- Four of these carry an upright frame, with a cloth roll in it, on linear guides that let it shift sideways.
- Datum: the corner where the frame plate's inner face meets the level of the guide block's top.
- Below: a ball guide block, its centre 50 mm inboard of the plate. It has M5 threads, 36 mm apart across the machine and 32 mm along it.
- Outboard: a 10 mm aluminium frame plate with two countersunk M8 holes, 55 mm up and 22 mm either side of centre.
- Worst load: 2.1 kN downward on one shoe, when the roll hangs at the rear for loading.
- The frame must stand square to the guides, or the blocks will bind.
- 160 a year.

The part joins a horizontal face to a vertical one, so hot-rolled steel angle already has the shape. I saw 90 × 90 × 10 mm angle into 80 mm lengths.

Rolled angle isn't square enough for ball guides. Both outer faces are therefore milled by 0.5 mm, which leaves legs of 89.5 mm and a thickness of 9.5 mm.

The load acts 50 mm from the plate, which is 40.5 mm from the root of the horizontal leg. There 2,100 N × 40.5 mm on a section of 80 × 9.5 mm gives about 71 MPa, well inside mild steel's 235 MPa. The same load pulls each M8 screw with about 1.5 kN.

The horizontal leg has four 5.5 mm clearance holes, whose play lets the frame settle before the screws are tightened. The upright leg is tapped M8 right through, so the frame's screws need no nuts. Zinc plating protects it.

The part in FreeCAD (millimetres):

```python
"""Shoe. The origin lies on the datum corner, midway along the part; X runs inboard from the frame plate, Y up and Z along the machine."""

import math
import FreeCAD as App
import Part
from FreeCAD import Vector

AFT = Vector(1, 0, 0)
NEARWARD = Vector(0, -1, 0)
CLEAR = {3: 3.4, 4: 4.5, 5: 5.5, 6: 6.6, 8: 9, 10: 11}  # ISO 273 medium
BLOCK_BOLTS = (36, 32)
SHOE = 89.5
SHOE_T = 9.5
SHOE_L = 80
SHOE_BLOCK = 50
SHOE_BOLT = (22, 55)


def polar(start, length, angle):
    return (start[0] + length * math.cos(math.radians(angle)), start[1] + length * math.sin(math.radians(angle)))


def turned(centre, offset, angle=0):
    return polar(polar(centre, offset[0], angle), offset[1], angle + 90)


def square(centre, pitch, angle=0):
    """Four places round a centre; pitch is one size or two."""
    a, b = pitch if isinstance(pitch, tuple) else (pitch, pitch)
    return [turned(centre, (i * a / 2, j * b / 2), angle) for i in (-1, 1) for j in (-1, 1)]


def holes(shape, places, d, depth, way):
    return shape.cut([Part.makeCylinder(d / 2, depth, Vector(*p), way) for p in places])


def angle_bar(w, h, wall, length):
    points = [(0, 0), (w, 0), (w, wall), (wall, wall), (wall, h), (0, h), (0, 0)]
    profile = Part.makePolygon([Vector(x, y, -length / 2) for x, y in points])
    return Part.Face(profile).extrude(Vector(0, 0, length))


shoe = angle_bar(SHOE, SHOE, SHOE_T, SHOE_L)
shoe = holes(shoe, [(x, SHOE_T, z) for x, z in square((SHOE_BLOCK, 0), BLOCK_BOLTS)], CLEAR[5], SHOE_T, NEARWARD)
shoe = holes(shoe, [(0, SHOE_BOLT[1], k * SHOE_BOLT[0]) for k in (-1, 1)], 8, SHOE_T, AFT)

result = shoe
Part.show(result)
```
